Each arm of a heavy-lift drone folds sideways. This is the frame-side half of the joint, on the end of a carbon tube.

Datum: centre of the joint face; depth runs back into the part, y toward the hinge, z up.
- Tube: 60 mm outside, 54 inside, its end 16 mm behind the face.
- Outer half: a 24 mm round knuckle on the hinge axis y = 40, filling z = ±25 with its bush flanges; a 10 mm pin runs through it.
- Two M8 lock screws arrive at y = -30, z = ±31. They are undone daily.
- Cables pass through the middle in a 43.8 mm liner.
- A clip for the neighbouring arm sits on the side y = -34, between 19 and 47 mm deep, with M4 screws 40 mm deep at z = ±7.
- Load: 1,000 N upward, 670 mm outboard.
- Rain; 400 a year.

The load is 670 N m, and it has to leave a tube, cross a flat joint and still let the arm swing. A solid piece of 7075, milled all over, gives the strength without a weld near the hinge.

The tube is bonded 79 mm deep in a 60.2 mm bore, at about 3 MPa of shear in the epoxy. Eleven rivets back up the glue; a twelfth would lie under the clip. The sleeve's wall is 3.9 mm, with ribs that run into the flange and channels between them for the rivets.

If the lower lock screw held everything, over the flange edge 71 mm away, it would see 9.4 kN. The flange is 13 mm thick so that it can take 12 mm steel inserts, because bare aluminium threads would wear under daily use. Two knuckles, above and below z = ±25, hold the pin in reamed holes. The cable way is 44 mm, bevelled at the face to lead the liner in.

The part in CadQuery (millimetres):

```python
"""Inner fold."""

import math
import cadquery as cq

FOLD_Y = 40
SLEEVE_L, SLEEVE_D, SLEEVE_BORE, SLEEVE_SEAT, FOLD_WAY, FOLD_EDGE = 95, 68, 60.2, 16, 44, 0.7
FLANGE_T, FLANGE_H, FLANGE_SIDE, FLANGE_R = 13, 40, 39, 8
KNUCKLE_R, KNUCKLE_H, KNUCKLE_GAP, KNUCKLE_FLOOR, KNUCKLE_FILLET = 12, 24, 1, 23, 5.2
RIB_TOP, RIB_SIDE = (9, 36.5, 6), (18, 44, 14)  # half width, height, half width of the channel
RIB_END, RIB_FILLET = 35.5, 10.5
RIVET_X, RIVET_HOLE = (26, 54, 82), 4.1
FOLD_PIN_D = 10
LOCK_AT = (-30, 31)
LOCK_TAP = 10
CLIP_SCREW = (-40, 7)
CLIP_TAP = 4
BOTH = (-1, 1)
RIVET_WAYS = [(0, 1), (1, 0), (0, -1), (-1, 0)]
NOTCH_DEPTH, CHANNEL_START = FLANGE_T + 0.5, FLANGE_T + 3


def sleeve():
    """The tube with its four ribs, drawn as a quarter."""
    r = SLEEVE_D / 2
    reach = r + RIB_FILLET
    # centres of the fillets between the tube and the ribs
    side_z = RIB_SIDE[0] + RIB_FILLET
    side_y = math.sqrt(reach**2 - side_z**2)
    top_y = RIB_TOP[0] + RIB_FILLET
    top_z = math.sqrt(reach**2 - top_y**2)
    # the top rib is so low that its fillet runs out at the top face
    top_edge = top_y - math.sqrt(RIB_FILLET**2 - (top_z - RIB_TOP[1]) ** 2)
    return (
        cq.Workplane("YZ")
        .moveTo(0, 0)
        .lineTo(RIB_SIDE[1], 0)
        .lineTo(RIB_SIDE[1], RIB_SIDE[0])
        .lineTo(side_y, RIB_SIDE[0])
        .tangentArcPoint((side_y * r / reach, side_z * r / reach), relative=False)
        .tangentArcPoint((top_y * r / reach, top_z * r / reach), relative=False)
        .tangentArcPoint((top_edge, RIB_TOP[1]), relative=False)
        .lineTo(0, RIB_TOP[1])
        .close()
        .extrude(-SLEEVE_L)
        .mirror("XZ", union=True)
        .mirror("XY", union=True)
    )


def flange():
    return (
        cq.Workplane("XY")
        .box(FLANGE_T + KNUCKLE_R, FLANGE_SIDE + FOLD_Y + KNUCKLE_R, 2 * FLANGE_H, centered=(False, False, True))
        .translate((-FLANGE_T, -FLANGE_SIDE, 0))
        .edges("|X and <Y")
        .fillet(FLANGE_R)
    )


def fold_plan():
    """Seen along the pin: flange, knuckle and tapering side ribs."""
    start = FLANGE_T + 5
    base = cq.Workplane("XY", origin=(0, 0, -FLANGE_H))
    knuckle = base.center(0, FOLD_Y).circle(KNUCKLE_R).extrude(2 * FLANGE_H)
    return (
        base.polyline(
            [
                (0, -FLANGE_SIDE),
                (-start, -FLANGE_SIDE),
                (-SLEEVE_L, -RIB_END),
                (-SLEEVE_L, RIB_END),
                (-start, RIB_SIDE[1]),
                (0, RIB_SIDE[1]),
            ]
        )
        .close()
        .extrude(2 * FLANGE_H)
        .union(knuckle)
        .edges("|Z")
        .filter(
            lambda e: math.isclose(math.hypot(e.Center().x, e.Center().y - FOLD_Y), KNUCKLE_R, abs_tol=0.01)
            and (abs(e.Center().x) < 0.01 or abs(e.Center().y - RIB_SIDE[1]) < 0.01)
        )
        .fillet(KNUCKLE_FILLET)
    )


def fold_notch():
    """Room for the other half's knuckles."""
    return (
        cq.Workplane("XY")
        .box(2 * NOTCH_DEPTH, FOLD_Y + 25 - KNUCKLE_FLOOR, 2 * (KNUCKLE_H + KNUCKLE_GAP), centered=(True, False, True))
        .translate((0, KNUCKLE_FLOOR, 0))
        .edges("|X")
        .fillet(3.2)
    )


half = sleeve().union(flange()).intersect(fold_plan()).cut(fold_notch())

for y, z in RIVET_WAYS:  # a channel for each row of rivets
    row = cq.Workplane(cq.Plane((0, y * SLEEVE_D / 2, z * SLEEVE_D / 2), (1, 0, 0), (0, y, z)))
    channel = (
        row.moveTo(-(CHANNEL_START + SLEEVE_L * 0.6), 0)
        .rect(SLEEVE_L * 1.2, 2 * (RIB_TOP[2] if z else RIB_SIDE[2]))
        .extrude(RIB_SIDE[1] - SLEEVE_D / 2)
        .edges("|Z" if z else "|Y")
        .fillet(5.5)
    )
    # the clip takes the room of one rivet
    spots = [(-x, 0) for x in RIVET_X if (x, y) != (RIVET_X[0], -1)]
    rivets = row.pushPoints(spots).circle(RIVET_HOLE / 2).extrude(-8)
    half = half.cut(channel).cut(rivets)

bore = (
    cq.Workplane("XY")
    .polyline(
        [
            (-SLEEVE_L, 0),
            (-SLEEVE_L, SLEEVE_BORE / 2 + 0.8),
            (-SLEEVE_L + 0.8, SLEEVE_BORE / 2),
            (-SLEEVE_SEAT, SLEEVE_BORE / 2),
            (-SLEEVE_SEAT, FOLD_WAY / 2),
            (-FOLD_EDGE, FOLD_WAY / 2),
            (0, FOLD_WAY / 2 + FOLD_EDGE),  # lead-in for the liner
            (0, 0),
        ]
    )
    .close()
    .revolve(360, (0, 0), (1, 0))
)
lock_holes = (
    cq.Workplane("YZ")
    .pushPoints([(LOCK_AT[0], s * LOCK_AT[1]) for s in BOTH])
    .circle(LOCK_TAP / 2)
    .extrude(-FLANGE_T)
)
clip_holes = (
    cq.Workplane("XZ", origin=(0, -SLEEVE_D / 2, 0))
    .pushPoints([(CLIP_SCREW[0], s * CLIP_SCREW[1]) for s in BOTH])
    .circle(CLIP_TAP / 2)
    .extrude(-7)
)
pin_hole = cq.Workplane("XY", origin=(0, FOLD_Y, -FLANGE_H)).circle(FOLD_PIN_D / 2).extrude(2 * FLANGE_H)

result = half.cut(bore).cut(lock_holes).cut(clip_holes).cut(pin_hole)
```
